In a drone's landing frame, level tubes run across between sloping legs. This fitting joins the end of such a tube to a leg. One drone takes seven, so we need 700 a year.

The datum is the point where the two axes cross. The leg is a 25 mm round tube, 8° off square to the cross tube. The cross tube is 16 mm in diameter, stays in the fitting for good, and ends 18.5 mm from the datum. A separate cap closes round the far half of the leg. It is 18 mm wide along the leg and has a 4.5 mm hole 19 mm to either side of the leg's axis, square to the leg. Its ears are 7.2 mm thick and begin 0.5 mm beyond the axis.

The worst-loaded fitting carries 520 N from the cross tube, along the leg, and twice that when the load snatches. It must not slip, must not need holes in the leg, and has to come off for repairs. It gets wet.

The leg may not be drilled, so the fitting grips it by friction: a half shell on one side and the cap on the other, drawn together by two M4 screws. My half stops 3 mm short of the leg's axis. With the cap's 0.5 mm that leaves a gap of 3.5 mm, so the screws always pull on the tube. At about 3 kN a screw and a friction of 0.15, the two halves hold some 1.8 kN against 1040 N.

The seat, the split face and the threads are all tilted by 8°, so the screws stay square to the leg. The seat is 22 mm wide.

The socket is a 21 mm boss with a 16.1 mm bore, nearly 30 mm deep, which gives the bond almost two diameters. At its floor, 1040 N acting at the mouth makes 31 N m on 595 mm³, or 52 MPa. That is easy for 6061-T6. I mill it from block, socket first, then the tilted side, and anodise it with the fits masked.

CAD program (CadQuery, mm):

```python
"""Cross tee."""

import cadquery as cq

SIDES = (1, -1)
BOND = 0.1  # play of a bonded socket
LEAD = 0.5  # lead-in chamfer

LEG_D = 25
SPLAY = 8
RAIL_D = 16
TEE_GAP = 3
SCREW_D = 4

# tube clamped, tube in the socket, the socket's outside and length
main, branch, boss, length, width, lean = LEG_D, RAIL_D, 21, 48, 22, SPLAY

tee_seat = main / 2 + 6
tee_screw = main / 2 + 6.5

# clamp block with the socket's boss
body = (
    cq.Workplane("XY")
    .rect(2 * tee_screw + 9, width)
    .extrude(main / 2 + 4)
    .edges("|Z")
    .fillet(4)
    .union(cq.Workplane("XY").circle(boss / 2).extrude(length))
)

# socket for the branch tube
body = (
    body.faces(">Z")
    .workplane(origin=(0, 0, length))
    .hole(branch + BOND, length - tee_seat)
    .faces(">Z")
    .edges(cq.selectors.RadiusNthSelector(0))
    .chamfer(LEAD)
)

# the clamped tube, the gap below and the screws lean together
gap = cq.Workplane("XY").workplane(offset=TEE_GAP).rect(80, 60).extrude(-20)
tube = cq.Workplane("XZ").circle(main / 2).extrude(width, both=True)
screws = (
    cq.Workplane("XY")
    .workplane(offset=TEE_GAP)
    .pushPoints([(s * tee_screw, 0) for s in SIDES])
    .circle(SCREW_D / 2)
    .extrude(main / 2 + 1.5)
)
for cutter in (gap, tube, screws):
    body = body.cut(cutter.rotate((0, 0, 0), (1, 0, 0), lean))

result = body
```
